Two of these plates form the mast of a table-top hydraulic arm. Datum: the table under the turning axis, x forwards, z up.

- Boom pin, 2 mm, at (14, 110). Lifting cylinder's pin, 2 mm, at (12, 60.5). Both must turn freely.
- A cross piece joins the two plates by a tab 9 mm long and 3 mm thick, lying level at (4, 37.5).
- The plate stands on a foot at z = 15. Foot and disc below are 3 mm thick each and have a slot of 9.1 mm at x = 0. The foot also has notches from x = ±7.4 out to its edges at ±9.5.
- A 2.3 × 10 mm screw comes up at x = 0, through a 2.5 mm hole in a 3 mm ring under the disc, with its head seated at z = 6.
- The cylinder pushes with up to 7.5 N, and the arm's weight tilts each plate with about 0.06 N·m.
- 40,000 a year, built by pupils.

Both pins lie ahead of the axis, so the plate leans: 21 mm wide at the foot and 17 mm at the top, where its middle is 16 mm forward. That leaves more than 3 mm of wood round the lower hole and 5.4 mm above the upper one. The top corners are rounded to 7 mm. It is laser-cut from 3 mm plywood, with 2.2 mm pin holes.

The foot does most of the work. The middle tab goes 5.6 mm down through foot and disc, 0.4 mm less than their thickness, so the screw pulls the shoulders tight. Two legs of 3 × 2.8 mm stand in the notches and resist twist over the foot's 19 mm.

The screw bites in a slit 1.6 mm wide. Its point comes to z = 16, so the slit runs up to 16.5, just above the foot. Bending is slight: between the pins, half of 7.5 N over 49.5 mm gives at most 186 N·mm, which on about 170 mm³ is 1.1 MPa.

CAD program (FreeCAD, mm):

```python
"""Mast side. Its origin lies on the table, under the turning axis, with x forwards; y here is the brief's z, and the thickness runs along z. Its tab passes foot and disc, and its screw comes up through a round hole in the ring."""

import FreeCAD as App
import Part
from FreeCAD import Vector

PLY = 3
TAB = 9
SLOT_PLAY = 0.1  # both ways round a tab that a screw or a second plate holds
SLOT_W = PLY + SLOT_PLAY
SLOT_L = TAB + SLOT_PLAY
TAB_RECESS = 0.2  # for each ply that a screwed tab passes, so that the head clamps thin sheet too
SCREWED_TAB_L = PLY - TAB_RECESS
LEAD_IN = 0.4  # on the corners of each tab
SLIT_W, SLIT_L = 1.6, 7.5
PIN_HOLE = 2.2
PAD_H = 3
DECK = PAD_H + PLY
DISC_Z = DECK + PLY
FOOT_Z = DISC_Z + PLY
MAST_Z = FOOT_Z + PLY
MAST_FOOT_W, MAST_TOP_W, MAST_TOP, MAST_LEAN, MAST_R = 21, 17, 116.5, 16, 7
BOOM_PIVOT, LIFT_PIVOT, MAST_SPACER = (14, 110), (12, 60.5), (4, 37.5)
LEG_W = 3
LEG_X = (MAST_FOOT_W - LEG_W) / 2

side = Part.makePolygon([
    Vector(-MAST_FOOT_W / 2, MAST_Z, 0),
    Vector(MAST_FOOT_W / 2, MAST_Z, 0),
    Vector(MAST_LEAN + MAST_TOP_W / 2, MAST_TOP, 0),
    Vector(MAST_LEAN - MAST_TOP_W / 2, MAST_TOP, 0),
    Vector(-MAST_FOOT_W / 2, MAST_Z, 0),
])
mast = Part.Face(side).extrude(Vector(0, 0, PLY))
top_corners = [e for e in mast.Edges if e.BoundBox.ZLength > PLY / 2 and e.CenterOfMass.y > MAST_TOP - 0.01]
mast = mast.makeFillet(MAST_R, top_corners)

tab_l = 2 * SCREWED_TAB_L
tab = Part.makeBox(TAB, tab_l, PLY, Vector(-TAB / 2, MAST_Z - tab_l, 0))
tab_corners = [e for e in tab.Edges if e.BoundBox.ZLength > PLY / 2 and e.CenterOfMass.y < MAST_Z - tab_l / 2]
tab = tab.makeFillet(LEAD_IN, tab_corners)
legs = [
    Part.makeBox(LEG_W, SCREWED_TAB_L, PLY, Vector(x - LEG_W / 2, MAST_Z - SCREWED_TAB_L, 0))
    for x in (-LEG_X, LEG_X)
]
mast = mast.multiFuse([tab] + legs).removeSplitter()

# it clears the screw's point, and so ends just above the foot
slit = Part.makeBox(SLIT_W, SLIT_L, 3 * PLY, Vector(-SLIT_W / 2, DISC_Z, -PLY))
mast = mast.cut(slit)
x, y = MAST_SPACER
mast = mast.cut(Part.makeBox(SLOT_L, SLOT_W, 3 * PLY, Vector(x - SLOT_L / 2, y - SLOT_W / 2, -PLY)))
for x, y in (BOOM_PIVOT, LIFT_PIVOT):
    mast = mast.cut(Part.makeCylinder(PIN_HOLE / 2, 3 * PLY, Vector(x, y, -PLY)))

result = mast
Part.show(result)
```
